A rubber cone seals the cable in the end of a wheel's hollow axle; something has to press it home and keep it there. Datum: the axle's end face, depths inward.
- The axle has an M12x1 thread, 11.5 mm deep.
- The rubber's back face is to be held at depth 10.
- A 7 mm cable in a rubber tail of 8.9 mm diameter passes through the middle.
- The axle is 16 mm in diameter and sits in a clamp block of that bore. Nothing may stand outside this diameter.
- It is tightened with an ordinary open spanner, from outside.
- Wet floors; no load but the rubber's push.
- 10,000 a year.

Everything here is round except the spanner's grip, so it is turned from bar, in free-cutting steel for short cycles, and two flats are milled. Zinc plating guards it from wet floors.

The shank is 10 mm long, which puts its end at the rubber's back face when the head seats on the axle. The head is therefore the stop, and the squeeze does not depend on the fitter's hand. Behind the head a 2 mm relief of 10.6 mm diameter lets the thread run out; about seven turns engage, and medium threadlocker keeps them from shaking loose.

The 9 mm bore clears the rubber tail and is bevelled at its outer mouth, where the cable bends. That leaves a 0.8 mm wall at the relief, enough for a push from rubber. The spanner loads it harder: once the head seats, tightening stretches this wall, whose section is 24.6 mm2. A hard pull of 20 N m would bring it close to yield, so the retainer is tightened to 5 N m: about 5 / (0.2 x 0.012) = 2,100 N, or 85 MPa. The head is 15.5 mm across, inside the axle's outline, 4 mm high and 14 mm across the flats.

The model, in CadQuery:

```python
"""Plug retainer."""

import cadquery as cq

GLAND_THREAD = (12, 1, 11.5, 13)  # thread, pitch, tapped depth, drilled depth
RETAINER = (15.5, 4, 14, 10)  # head diameter and height, across flats, shank length; seven turns engage, as on a cable gland
RETAINER_RELIEF = (10.6, 2)
RETAINER_BORE = 9


head_d, head_h, flats, length = RETAINER
thread_r, (relief_d, relief_l) = GLAND_THREAD[0] / 2, RETAINER_RELIEF
retainer = (
    cq.Workplane("XZ")
    .polyline([
        (RETAINER_BORE / 2 + 0.6, -head_h),
        (head_d / 2 - 0.4, -head_h),
        (head_d / 2, 0.4 - head_h),
        (head_d / 2, 0),
        (relief_d / 2, 0),
        (relief_d / 2, relief_l),
        (thread_r, relief_l),
        (thread_r, length - 0.7),
        (thread_r - 0.7, length),
        (RETAINER_BORE / 2, length),
        (RETAINER_BORE / 2, 0.6 - head_h),
    ])
    .close()
    .revolve(360, (0, 0, 0), (0, 1, 0))
    .intersect(cq.Workplane("XY").box(flats, 2 * head_d, 4 * length))
)

result = retainer
```
